The last joint of a painting robot's wrist turns in two slim bearings. Something has to hold their outer rings in the wrist body and carry the joint's seal.

Heights are from the body's end face, which is flush with the bearing.

- Bearing outer ring: 96 mm outside, 90 mm inside.
- Body: 112 mm outside diameter.
- Turning hub through the middle: 86 mm.
- Seal: 86 x 92 x 3.5 mm.
- The tool flange turns above, its back 7 mm from the face.
- Load from the applicator: 20 N m of tilt and 150 N of pull.
- Thinner and paint outside. Four hundred are needed each year.

Only 7 mm lie between body and turning flange, so the ring is thin and made of steel: C45, turned from tube and blackened. At 6 mm thick it leaves 1 mm of running gap.

Its 92 mm bore is the seal's seat, 4 mm deep. Round that bore the ring bears on the outer 2 mm of the bearing's outer ring and touches nothing that turns. A flat back would lie on body and bearing alike, with nothing to press it on the bearing, and might leave the bearings loose. So the back is stepped at the 96 mm circle, and outside it stands 0.03 mm off the body. The bearings' widths and the depth of their seat can vary by more than that, so each ring is faced to suit its own wrist before it is fitted, inside or outside the circle, until that gap is right with the ring resting on the bearing. The screws then clamp the bearings, and flange sealant fills the gap. A lip 2 mm thick closes the front down to 87 mm. It holds the seal in and shields it from spray, 0.5 mm clear of the hub.

Six M3 screws on a 103.6 mm circle go into the body outside the bearing. The worst one gets 2 x 20 / (6 x 0.0518) + 150 / 6 = 154 N, which is little for an M3. The heads sit in 3 mm counterbores, flush with the face, so the flange passes over them.

The model, in build123d:

```python
"""Turn ring. The body's end face is at z = 58, and the tool flange lies toward +z."""

import math
from collections import namedtuple
from build123d import *

PITCH = {3: 0.5, 4: 0.7, 5: 0.8, 6: 1, 8: 1.25, 10: 1.5, 12: 1.75, 16: 2, 20: 2.5, 22: 1.5}
CLEAR = {3: 3.4, 4: 4.5, 5: 5.5, 6: 6.6, 8: 9, 10: 11, 12: 13.5, 16: 17.5, 20: 22}
SNOUT_R = 56
SLIM = 8  # section of the crossed roller bearings
TURN_BORE = 40
TURN_AT = 42
PAIR = 2 * SLIM  # the joint runs in two of them, side by side
CLAMP_T = 6
NIP = 0.03  # the ring rests on the bearing and stands this far off the body; its back is faced to suit before it is fitted


def polar(r, angle):
    return (r * math.cos(math.radians(angle)), r * math.sin(math.radians(angle)))


def ring_of(r, count, start=0, at=(0, 0)):
    return [(at[0] + x, at[1] + y) for x, y in (polar(r, start + 360 * k / count) for k in range(count))]


def up(z):
    return Plane.XY.offset(z)


def outline(corners):
    """A polygon of corners (x, y) or (x, y, radius)."""
    with BuildSketch() as sketch:
        with BuildLine():
            Polyline(*[c[:2] for c in corners], close=True)
        make_face()
        for c in corners:
            if len(c) > 2:
                fillet(sketch.vertices().sort_by_distance((*c[:2], 0))[0], c[2])
    return sketch.sketch


def broken(profile):
    """A turned profile of (r, z) or (r, z, chamfer), with its chamfers as points."""
    points = []
    for a, b, c in zip(profile[-1:] + profile[:-1], profile, profile[1:] + profile[:1]):
        points += [tuple(Vector(b[:2]) + (Vector(n[:2]) - Vector(b[:2])).normalized() * b[2])[:2] for n in (a, c)] if len(b) > 2 else [b]
    return points


def half_section(profile):
    return Plane.XZ * outline(broken(profile))


Holes = namedtuple("Holes", "plane points d depth kind head", defaults=("drill", None))  # kind: drill, tap or ream; head: a counterbore


def core_hole(t):
    """Diameter and full depth of the drill that goes first."""
    if t.kind == "tap":
        return round(t.d - PITCH.get(t.d, 0) + 0.01, 1), t.depth + 3 * PITCH.get(t.d, 0)
    return (round(t.d - (0.2 if t.d <= 13 else 0.5), 1), t.depth + 1) if t.kind == "ream" else (t.d, t.depth)


def drill(*tables):
    """Sinks each table's holes from its plane into the part that is being built."""
    for t in tables:
        r, (core, depth) = t.d / 2, core_hole(t)
        mouth = [(t.head[0] / 2, 0), (t.head[0] / 2, -t.head[1]), (r, -t.head[1])] if t.head else [(r, 0)]
        foot = [(r, -t.depth), (core / 2, -t.depth)] if t.kind == "tap" else [(r, -depth)]
        foot += [(core / 2, -depth)] * (t.d - core > 0.3)
        tool = Solid.revolve(half_section([(0, 0), *mouth, *foot, (0, -depth - 0.3 * core)]).face(), 360, Axis.Z)
        add([t.plane.location * Pos(*p) * tool for p in t.points], mode=Mode.SUBTRACT)


SNOUT_FACE = TURN_AT + PAIR
TURN_RING = [(TURN_BORE + 6, SNOUT_FACE, 0.3), (TURN_BORE + SLIM, SNOUT_FACE), (TURN_BORE + SLIM, SNOUT_FACE + NIP), (SNOUT_R, SNOUT_FACE + NIP), (SNOUT_R, SNOUT_FACE + CLAMP_T, 0.3), (TURN_BORE + 3.5, SNOUT_FACE + CLAMP_T), (TURN_BORE + 3.5, SNOUT_FACE + 4), (TURN_BORE + 6, SNOUT_FACE + 4)]
TURN_RING_HOLES = Holes(up(SNOUT_FACE + CLAMP_T), ring_of(TURN_BORE + 11.8, 6, 30), CLEAR[3], CLAMP_T + 1, head=(6, 3))


def turned(profile, *holes):
    with BuildPart() as part:
        revolve(half_section(profile), Axis.Z)
        drill(*holes)
    return part.part


result = turned(TURN_RING, TURN_RING_HOLES)
```
